Please design the lid of a rotary table's box. Its datum is the table's axis and the lid's own top face.

The column's face is 85 in front. There the lid is clamped between column and frame by M6 screws, 40 either side and 10.5 down, with a 5 mm pin between them. The frame's pad begins 2 behind the column. At the back, the painted wall's outer face is 136.6 from the axis, with M4 threads 70 either side, 10.5 down. A key must reach an adjusting screw with an 8.5 mm head through the back, on the centre line, 16 down.

The deck is 8 thick and lies 2 below the top face. A bearing housing rises through the lid: 132 across, widening to 141 from 0.5 above it. The side walls are 206 apart inside. The lid must stay plain on top, so it is held from inside, through four 7 mm holes in the deck: 86 either side, 52 in front, and 54 either side, 120 behind. Dry indoor use; 300 a year.

The lid is one blank of 2 mm DC01, laser cut and bent, because that fills the space over the deck exactly, takes welded studs and needs no tooling. It is zinc plated with black passivation: its front lip is clamped between column and frame, where a thick paint would creep.

At 203 mm wide it has 1.5 mm to each side wall. The two lips are 24 mm deep and 220 mm apart inside, so the front one meets the frame's pad and the rear one clears the painted wall by 0.4 mm. The round opening is 132.8 mm, close enough for the housing to centre the lid, and the housing's wider ring hides its edge.

Nothing would hold the bent sheet alone to the deck, so four M4 x 16 studs are welded to its underside before plating, at the centres of the deck's four holes, which clear the studs' 5.5 mm weld flanges by 0.75 mm all round. Through the 8 mm deck the studs leave 8 mm for an M4 flange nut, 4.6 mm high. Its flange, 10 mm across, spans the 7 mm hole; a plain M4 nut, 7 mm across flats, would pull into it.

The M6 holes are 7 mm. The pin gets an upright slot, 6.5 x 8.5, since the height of a bent lip varies. In the rear lip, two 4.5 mm holes take the M4 screws, and a notch 11 mm wide lets the key through.

The model, in FreeCAD:

```python
"""Top panel. Lies on its face here, as it is folded."""

import FreeCAD as App
import Part
from FreeCAD import Vector

CLEARANCE = {3: 3.4, 4: 4.5, 5: 5.5}
BOX_L = 224
BOX_H = 101
FRONT_Y = -85
REAR_Y = FRONT_Y + BOX_L
SHEET, BEND_R = 2, 1
BEND_OUT = BEND_R + SHEET
PANEL_W, LIP = 203, 24
MOUNT_PITCH, MOUNT_ROWS = 40, 80
MOUNT_EDGE = (BOX_H - MOUNT_ROWS) / 2
MOUNT_HOLE, MOUNT_PIN_HOLE, MOUNT_PIN_SLOT = 7, 6.5, 8.5
LIP_SCREW_X = 70
DECK_T = 8
DECK_TOP = BOX_H - SHEET
DECK_Z = DECK_TOP - DECK_T
NECK_D = 132
PANEL_HOLE = NECK_D + 0.8  # the neck centres the top panel
MOTOR_Z = 77
BRACKET_H = DECK_Z - MOTOR_Z
ADJUSTER_Z = MOTOR_Z + BRACKET_H / 2 + 1
ADJUSTER_NOTCH = 11  # in the top panel's rear lip, for the screw and its key
STUDS = [(side * x, y) for x, y in ((86, -52), (54, 120)) for side in (-1, 1)]  # at the deck's holes
STUD_D, STUD_L, STUD_FLANGE_D, STUD_FLANGE_T = 4, 16, 5.5, 1  # M4 weld studs, drawn without their threads
REARWARD = Vector(0, 1, 0)
FORWARD = Vector(0, -1, 0)


def rounded_block(front, rear, bottom, radius):
    """A block as wide as the panel, up to the lips' ends, with its two lower bends rounded."""
    block = Part.makeBox(PANEL_W, rear - front, LIP - bottom, Vector(-PANEL_W / 2, front, bottom))
    bends = [e for e in block.Edges
             if abs(e.CenterOfMass.x) < 0.01 and abs(e.CenterOfMass.z - bottom) < 0.01]
    return block.makeFillet(radius, bends)


def upright_slot(y, low, high, radius):
    """A slot through one sheet, from y rearward, with its end centres at heights low and high."""
    a, b = Vector(-radius, y, low), Vector(radius, y, low)
    c, d = Vector(radius, y, high), Vector(-radius, y, high)
    outline = Part.Wire([
        Part.Arc(a, Vector(0, y, low - radius), b).toShape(),
        Part.LineSegment(b, c).toShape(),
        Part.Arc(c, Vector(0, y, high + radius), d).toShape(),
        Part.LineSegment(d, a).toShape(),
    ])
    return Part.Face(outline).extrude(REARWARD * SHEET)


def panel_blank():
    """A panel with its outer face on z = 0 and a lip at each end toward +z."""
    inner_front, inner_rear = FRONT_Y + SHEET, REAR_Y - SHEET
    panel = rounded_block(FRONT_Y, REAR_Y, 0, BEND_OUT)
    panel = panel.cut(rounded_block(inner_front, inner_rear, SHEET, BEND_R))
    for side in (-1, 1):
        panel = panel.cut(Part.makeCylinder(MOUNT_HOLE / 2, SHEET, Vector(side * MOUNT_PITCH, FRONT_Y, MOUNT_EDGE), REARWARD))
        panel = panel.cut(Part.makeCylinder(CLEARANCE[4] / 2, SHEET, Vector(side * LIP_SCREW_X, REAR_Y, MOUNT_EDGE), FORWARD))
    return panel


panel = panel_blank()

pin_reach = (MOUNT_PIN_SLOT - MOUNT_PIN_HOLE) / 2
panel = panel.cut(upright_slot(FRONT_Y, MOUNT_EDGE - pin_reach, MOUNT_EDGE + pin_reach, MOUNT_PIN_HOLE / 2))

notch_z = BOX_H - ADJUSTER_Z
panel = panel.cut(upright_slot(REAR_Y - SHEET, notch_z, notch_z + LIP, ADJUSTER_NOTCH / 2))

panel = panel.cut(Part.makeCylinder(PANEL_HOLE / 2, SHEET))

studs = []
for x, y in STUDS:  # welded on before plating
    studs.append(Part.makeCylinder(STUD_FLANGE_D / 2, STUD_FLANGE_T, Vector(x, y, SHEET)))
    studs.append(Part.makeCylinder(STUD_D / 2, STUD_L, Vector(x, y, SHEET)))

result = panel.multiFuse(studs).removeSplitter()
Part.show(result)
```
